The control box of a camera crane hangs beside the boom on a pivot of its own, so that its monitor stays upright. This piece joins box and pivot.

Positions from the pivot axis:
- Pivot: a 25 mm axle that is fixed in this piece and turns in the boom.
- Box: a block on its lid offers an upright face, 48 mm wide, from 145 to 165 mm below the axis. Its middle is 14 mm toward the box's front. It has two M6 threads, 155 mm down and 13 mm to each side of that middle.
- The lid's surface is 165 mm down.
- A tall camera panel stands on the lid from 26 mm behind the axis, and must not be touched.
- Load: 60 N, acting 111 mm to the side of this piece.
- 60 a year.

The box hangs to one side, so the hanger is bent across its thickness: 60 × 0.111 = 6.7 N·m. A flat 12 mm plate of 6061 takes that without ribs. At the line of the two screw holes, its weakest place, the stress is 6,700/835 = 8 MPa.

The plate is cut to outline, and the axle's hole is reamed to 25 mm for a pressed axle.

The foot is 48 mm wide, like the block it meets, and ends 1 mm above the lid, so that it seats on the block's face alone. The front edge runs straight up. Only the back edge is cranked, to bring metal round the pivot, which lies 14 mm behind the foot's middle. There the plate reaches 24 mm behind the axis. That leaves 11.5 mm of wall round the hole and 2 mm to the camera panel.

The upper corners have 12 mm radii, kind to hands and cables. It is anodised black.

CAD program (CadQuery, mm):

```python
"""Box hanger."""

import cadquery as cq

CLEAR = {3: 3.4, 4: 4.5, 5: 5.5, 6: 6.6, 8: 9, 10: 11, 12: 13}
BUSH = (25, 28, 16.5, 35, 1.5)
SHELF_T = 5
HANGER_DROP, HANGER_X, HANGER_W, HANGER_T = 170, -14, 48, 12  # the pivot lies over the centre of mass, so the monitor stays upright
HANGER_BLOCK = (64, 20)
HANGER_SCREW_X = 13

HANGER_SIDE_SCREWS_X = (HANGER_X - HANGER_SCREW_X, HANGER_X + HANGER_SCREW_X)


def make_box_hanger():
    """Seen from the side, with y up: y = 0 is the lid's underside, 170 mm below the pivot axis, and x runs from that axis toward the box's rear."""
    left, right, low, head = HANGER_X - HANGER_W / 2, HANGER_X + HANGER_W / 2, SHELF_T + 1, HANGER_W / 2
    return (
        cq.Workplane("XY")
        .polyline([(left, low), (right, low), (right, HANGER_DROP - 2 * head), (head, HANGER_DROP - head), (head, HANGER_DROP + head), (left, HANGER_DROP + head)])
        .close()
        .extrude(HANGER_T / 2, both=True)
        .edges("|Z and <Y")
        .fillet(2)
        .edges("|Z")
        .filter(lambda e: e.Center().y > HANGER_DROP / 2)
        .fillet(12)
        .faces(">Z")
        .workplane(origin=(0, 0, 0))
        .pushPoints([(0, HANGER_DROP)])
        .hole(BUSH[0])
        .pushPoints([(x, SHELF_T + HANGER_BLOCK[1] / 2) for x in HANGER_SIDE_SCREWS_X])
        .hole(CLEAR[6])
    )


result = make_box_hanger()
```
